A gearmotor rides on the driven axle of a greenhouse trolley, and this part keeps it from turning with the axle. The gearbox face is 100 mm square, with four M8 threads, 14 mm deep, at ±35 mm from the axle's centre both ways. A 25 mm axle passes through the middle, and the gearbox's turning sleeve, 40 mm across, ends level with the face. The frame offers a rubber-metal bush, 30 mm outside and 16 mm long, centred 113 mm behind and 25 mm above the axle. The bush reaches from 11 mm in front of the gearbox face to 5 mm behind it, and the frame begins at its front end. Peak torque is 40 N m in either direction, in humid air. Five are needed a year.

The bush lies 116 mm from the axle, so 40 N m becomes 346 N there. That is little for steel, and all of it lies in the plate's own plane. A flat 6 mm plate of S235 is enough, laser-cut, tumbled and powder-coated, with no bends or welds.

At 6 mm thick the plate sits at the middle of the bush's length, so the pull doesn't cock the bush, and 5 mm stay free to the frame. M8 x 16 screws still get 10 mm of thread in the gearbox.

The outline follows the square gearbox and runs out to an eye with at least 10 mm of metal round the 30 mm bore. At 346 N the two sides of the eye see about 3 MPa. The middle hole is 44 mm, which clears the turning sleeve by 2 mm all round. The plate never touches the axle: the gearbox carries its own weight there, and the bush gives way when the axle runs slightly out of true.

The part in CadQuery (millimetres):

```python
"""Motor plate. The torque arm: the gearmotor rides on the axle, and a rubber bush takes only its torque to the frame.

Drawn lying flat: the origin is on the axle's centre line, x points behind the axle and y above it. The gearbox face is at z = 6.
"""

import cadquery as cq

gearbox_side = 100
gearbox_bolts = 70
motor_plate_t = 6
torque_eye = (113, 25)
torque_bush_d = 30
clearance = {3: 3.4, 4: 4.5, 5: 5.5, 6: 6.6, 8: 9, 10: 11}

half, (x, y) = gearbox_side / 2, torque_eye
eye = half - y
plate = (
    cq.Workplane("XY")
    .polyline([(-half, -half), (half, -half), (x + eye, y - eye), (x + eye, half), (-half, half)])
    .close()
    .extrude(motor_plate_t)
    .edges("|Z").edges("not <X").fillet(20)
    .edges("|Z").edges("<X").fillet(8)
)
plate = (
    plate.faces(">Z").workplane(origin=(0, 0, 0))
    .hole(44)
    .pushPoints([torque_eye]).hole(torque_bush_d)
    .rarray(gearbox_bolts, gearbox_bolts, 2, 2).hole(clearance[8])
)

result = plate
```
